A small portal stand, moved from venue to venue, needs a foot that joins its two uprights to a flat frame plate. Measured from the foot's centre, the uprights are 30 x 30 mm profiles at x = ±75 mm, each with an M8 core thread and 4.2 mm corner holes 11.6 mm off its axis both ways. Corner brackets beside them take M5 screws at x = ±40 mm. The frame has M6 threads on 40 x 20 mm, M4 threads on 101 x 39 mm and a central 25 mm opening for two air tubes; each M4 screw sits in a ring 14.8 mm across and 3 mm high that should end flush. A 24 N sideways push, 266 mm up, is the worst load. The space is 200 x 70 mm, the stand must stay light, and two are needed a year.

The push makes 24 x 0.266 = 6.4 N m, little for a plate, so the screws set the thickness. I choose 6061-T6, milled from 15 mm plate to 180 x 60 x 10 mm and anodised black.

The uprights' M8 screws come from below. Their countersinks are 17.2 mm wide, which sinks a 16 mm head 0.2 mm under the face, so the plate still seats flat. About 5.9 mm of metal is left above the cone. One screw alone would let an upright turn, so a 4 mm dowel hole, 6 mm deep, sits under one corner hole of each.

The M4 positions get 15 mm counterbores, 3 mm deep, with 7 mm left beneath. The M6 holes are plain, 6.6 mm. The brackets' M5 threads go right through. The tube hole is 25 mm, and its top edge is bevelled 1 mm so that it doesn't cut the tubes.

CAD program (FreeCAD, mm):

```python
"""Base plate."""

import FreeCAD as App
import Part
from FreeCAD import Vector

CLEARANCE = {2.5: 2.9, 3: 3.4, 4: 4.5, 5: 5.5, 6: 6.6, 8: 9}  # ISO 273, medium
FLAT_HEAD = {3: 6.72, 8: 16}  # ISO 10642, DIN 7991
COUNTERSINK = {3: FLAT_HEAD[3], 8: 17.2}  # the M8's is DIN 74 form B, medium
EDGE = 0.5  # chamfer on the edges of plates
LEAD = 0.3  # lead-in of bores and shafts
DOWEL_FIT = 0.02  # a dowel's hole is reamed this much under to grip it, or over to slip on
BASE_L, BASE_W, BASE_T, BASE_R = 180, 60, 10, 2.5
LINE_HOLE, LINE_CHAMFER = 25, 1
ANCHOR_PITCH = (40, 20)
SEAT_PITCH = (101, 39)  # hold-down screws
SEAT_D, SEAT_DEPTH = 15, 3
FOOT_DOWEL = 4
FOOT_DOWEL_SEAT = 6
PROFILE = 30
CORNER_PITCH = 23.2
UPRIGHT_X = (BASE_L - PROFILE) / 2
INNER_X = UPRIGHT_X - PROFILE / 2
GUSSET_HOLE = 20
FOOT_DOWEL_AT = (UPRIGHT_X - CORNER_PITCH / 2, CORNER_PITCH / 2)
UP = Vector(0, 0, 1)
DOWN = Vector(0, 0, -1)


def grid(pitch):
    """The four places of a centred rectangular hole pattern."""
    return [(i * pitch[0] / 2, j * pitch[1] / 2) for i in (1, -1) for j in (-1, 1)]


def sink(d, depth, at, into=DOWN):
    """A flat-bottomed hole."""
    return Part.makeCylinder(d / 2, depth, at, into)


def mouth(d, at, into=DOWN):
    """A 90 degree countersink, d across."""
    return Part.makeCone(d / 2, 0, d / 2, at, into)


def countersunk(d, depth, at, into=DOWN):
    return [sink(CLEARANCE[d], depth, at, into), mouth(COUNTERSINK[d], at, into)]


def dowel_seat(d, depth, at):
    """The dowel is pressed in until it stands on the floor."""
    return [sink(d - DOWEL_FIT, depth, at), mouth(d + LEAD, at)]


base = Part.makeBox(BASE_L, BASE_W, BASE_T, Vector(-BASE_L / 2, -BASE_W / 2, 0))
base = base.makeFillet(BASE_R, [e for e in base.Edges if abs(e.CenterOfMass.z - BASE_T / 2) < 1e-4])
base = base.makeChamfer(EDGE, [e for e in base.Edges if e.CenterOfMass.z > BASE_T - 1e-4])

top = Vector(0, 0, BASE_T)
holes = [sink(LINE_HOLE, BASE_T, top), mouth(LINE_HOLE + 2 * LINE_CHAMFER, top)]
for x, y in grid(ANCHOR_PITCH):
    holes.append(sink(CLEARANCE[6], BASE_T, Vector(x, y, BASE_T)))
for x, y in grid(SEAT_PITCH):
    holes.append(sink(SEAT_D, SEAT_DEPTH, Vector(x, y, BASE_T)))
    holes.append(sink(CLEARANCE[4], BASE_T, Vector(x, y, BASE_T)))
for s in (1, -1):
    holes.append(sink(5, BASE_T, Vector(s * (INNER_X - GUSSET_HOLE), 0, BASE_T)))  # M5 for the gussets
    holes += countersunk(8, BASE_T, Vector(s * UPRIGHT_X, 0, 0), UP)
    holes += dowel_seat(FOOT_DOWEL, FOOT_DOWEL_SEAT, Vector(s * FOOT_DOWEL_AT[0], s * FOOT_DOWEL_AT[1], BASE_T))

result = base.cut(holes).removeSplitter()
Part.show(result)
```
